Inside the thumb of a prosthetic hand sits its own motor, which drives the thumb round a gear wheel that stands still. You are to design the body that holds motor and worm and swings 64° on the wheel's shaft.

Datum: that shaft's axis, with y toward the thumb's tip and z toward the pad.
- Shaft 3.96 mm; wheel 11 mm across and 6 mm wide, at the middle.
- Motor and worm axis at z −8.06. The motor's front face is at y 13; it is 10 wide, 12 high and 32 long. A boss 3.9 mm across stands 0.6 mm out of that face. Behind it come 9 mm of square-edged gearbox, then a 15 mm can, 12 mm round with flats 10 mm apart at its sides. The motor snaps in from the pad's side and must not turn.
- Worm 7 mm across, between a 7 mm washer on the motor's side and a shim at y −5. A 3 mm pin, pressed in from the heel, carries its free end.
- The thumb's base has a pocket 13.5 mm wide; its rear wall stops your heel, 9 mm from the shaft's axis, when the thumb is fully open. On the pad's side of the wheel a bridge crosses the pocket, 6.1 mm from the shaft's axis, and a screw ties the wheel to it.
- A soft shell slides on from the tip and must stay on, yet pull off by hand.

The worm pushes either way along its axis with 160 N. Ten a year, indoors.

The 160 N along the worm is the main load, and the small motor must not feel it. The body is printed in PLA lying on its back, so the faces that take the thrust are upright walls, clean and free of support.

A 2.6 mm wall just ahead of the motor takes the washer. It is slotted 4.3 mm wide for the motor's boss, which leaves about 17 mm² in contact, so 9 MPa. At the heel a 4 mm wall takes the shim and the pin, in a 2.99 mm hole.

The motor only rests in its trough, with 0.15 mm of play each side. Two arms, 1 mm thick and freed by a slit, snap 0.4 mm over it; at their roots this makes about 19 MPa.

The body is 13 mm wide, 0.25 mm clear of the pocket on each side. Round the shaft is an eye of 5.8 mm radius with a reamed 4.03 mm bore, split by a 7.6 mm slot for wheel and worm. A barb 0.6 mm high on each side holds the soft shell.

CAD program (build123d, mm):

```python
"""Thumb carrier."""

import functools
import math
from build123d import *

CHAMFER = 0.3
PRESS = 0.01
RUNNING_BORE = 4.03
MOTOR_W = 12
MOTOR_T = 10
GEARBOX_L = 9
CAN_L = 15
MOTOR_L = 32
CAP_END = MOTOR_L + 1.4
CENTRES = 8.06
MOTOR_FACE = 13
THRUST_WALL, BLOCK_START = (0.3, 2.9), 5  # from the motor's face, and from the wheel's axis
STUB_D = 3
SEAT_PLAY, SEAT_HALF, SEAT_TOP, SEAT_WALL, SEAT_LIP, SEAT_ARM = 0.15, 6.5, -2.7, 5, 0.4, (15, GEARBOX_L + CAN_L)
MOTOR_FLOAT = 0.5
BOSS_SLOT = 4.3
WORM_SLOT = 7.6
SEAT_ARM_T = 1
SEAT_END, SEAT_FLOOR = -MOTOR_FACE - GEARBOX_L - CAN_L, -CENTRES - MOTOR_W / 2 - SEAT_PLAY
CARRIER_BACK, CARRIER_END, CARRIER_EYE_R = -15.8, -9, 5.8
BARB, BARB_Y, BARB_Z = 0.6, (16, 16.4, 20), (-13.5, -7.5)  # the soft shell snaps over one on each side of the carrier


def block(x, y, z):
    """A box between two values on each axis."""
    (x0, x1), (y0, y1), (z0, z1) = sorted(x), sorted(y), sorted(z)
    return Solid.make_box(x1 - x0, y1 - y0, z1 - z0, Plane((x0, y0, z0)))


def rod(d, start, end):
    way = Vector(end) - Vector(start)
    return Solid.make_cylinder(d / 2, way.length, Plane(Vector(start), z_dir=way))


def bore(d, start, end, lead_in=CHAMFER):
    """A hole with a lead-in at its start."""
    mouth = Plane(Vector(start), z_dir=Vector(end) - Vector(start))
    return rod(d, start, end).fuse(Solid.make_cone(d / 2 + lead_in, d / 2, lead_in, mouth))


def both(half):
    return -half, half


@functools.cache
def motor_room():
    """What a motor, its encoder and its worm need. Here and in seat_block the motor lies toward -y; the carrier turns both half round."""
    half, gearbox_end = MOTOR_T / 2 + SEAT_PLAY, -MOTOR_FACE - GEARBOX_L - MOTOR_FLOAT
    arm = [-MOTOR_FACE - y for y in SEAT_ARM]
    lip = MOTOR_T / 2 - SEAT_LIP
    lip_z = -CENTRES + math.sqrt((MOTOR_W / 2 + 0.1) ** 2 - lip ** 2)
    with BuildPart() as room:
        with BuildSketch(Plane.XZ.offset(MOTOR_FACE)):
            with Locations((0, -CENTRES)):
                Circle(MOTOR_W / 2 + SEAT_PLAY)
                Rectangle(MOTOR_W, CENTRES, align=(Align.CENTER, Align.MIN))
            Rectangle(2 * half, 40, mode=Mode.INTERSECT)
        extrude(amount=GEARBOX_L + CAN_L)
        add(block(both(half), (THRUST_WALL[0] - MOTOR_FACE, gearbox_end), (SEAT_FLOOR, 0)))
        add(block(both(half), (SEAT_END, -MOTOR_FACE - CAP_END - MOTOR_FLOAT), (SEAT_FLOOR, 0)))
        add(block(both(half), (arm[0] + 1, arm[1] - 1), (SEAT_FLOOR, 0)))
        with BuildSketch(Plane.XZ.offset(-arm[0])):  # the two lips that snap over the can
            for side in (-1, 1):
                Polygon((side * half, lip_z - 0.7), (side * lip, lip_z), (side * lip, lip_z + 0.3), (side * half, lip_z + 1.3), align=None)
        extrude(amount=arm[0] - arm[1], mode=Mode.SUBTRACT)
        for width, start in ((BOSS_SLOT, -MOTOR_FACE), (WORM_SLOT, THRUST_WALL[1] - MOTOR_FACE)):  # the thrust wall stands between the two
            with BuildSketch(Plane.XZ.offset(-start)):
                with Locations((0, -CENTRES)):
                    Circle(width / 2)
                    Rectangle(width, CENTRES, align=(Align.CENTER, Align.MIN))
            extrude(amount=start - BLOCK_START)
    return room.part


@functools.cache
def seat_block(foot, run_out=0.0):
    """The stock round a motor, down to z = foot; a slit frees the two snap arms at its end, and the walls may run out toward it."""
    slit = -MOTOR_FACE - SEAT_ARM[0]
    with BuildPart() as seat:
        add(block(both(SEAT_HALF), (SEAT_WALL - MOTOR_FACE, SEAT_END), (foot, SEAT_TOP)))
        with BuildSketch(Plane.YZ):
            Polygon((slit, SEAT_FLOOR), (slit + 1, SEAT_FLOOR), (slit + 1 + run_out, SEAT_TOP), (slit, SEAT_TOP), align=None)
        extrude(amount=SEAT_HALF, both=True, mode=Mode.SUBTRACT)
        for side in (-1, 1):
            add(block((side * (MOTOR_T / 2 + SEAT_PLAY + SEAT_ARM_T), side * SEAT_HALF), (slit, SEAT_END), (SEAT_FLOOR, 0)), mode=Mode.SUBTRACT)
    return seat.part


def carrier_barbs():
    rear, crest, front = BARB_Y
    side = [(SEAT_HALF + out, y) for out, y in ((-0.5, rear), (0, rear), (BARB, crest), (BARB, crest + 0.8), (0, front), (-0.5, front))]
    with BuildPart() as barbs:
        with BuildSketch(Plane.XY.offset(BARB_Z[0])):
            Polygon(*side, align=None)
        extrude(amount=BARB_Z[1] - BARB_Z[0])
        mirror(about=Plane.YZ)
    return barbs.part


with BuildPart() as carrier:
    with BuildSketch(Plane.YZ) as side:
        Polygon((CARRIER_END, CARRIER_BACK), (MOTOR_FACE, CARRIER_BACK), (MOTOR_FACE, SEAT_TOP),
                (4, SEAT_TOP), (-4, -4), (CARRIER_END, -4.6), align=None)
        fillet(side.vertices().group_by(Axis.X)[0].sort_by(Axis.Y)[0], 4)
        Circle(CARRIER_EYE_R)
    extrude(amount=SEAT_HALF, both=True)
    add(seat_block(CARRIER_BACK).moved(Rot(0, 0, 180)))
    add(carrier_barbs())
    add(motor_room().moved(Rot(0, 0, 180)), mode=Mode.SUBTRACT)
    add(rod(2 * CARRIER_EYE_R + 0.4, (-WORM_SLOT / 2, 0, 0), (WORM_SLOT / 2, 0, 0)), mode=Mode.SUBTRACT)
    add(bore(RUNNING_BORE, (SEAT_HALF, 0, 0), (-SEAT_HALF, 0, 0)), mode=Mode.SUBTRACT)
    add(bore(STUB_D - PRESS, (0, CARRIER_END, -CENTRES), (0, 0, -CENTRES)), mode=Mode.SUBTRACT)

result = carrier.part
```
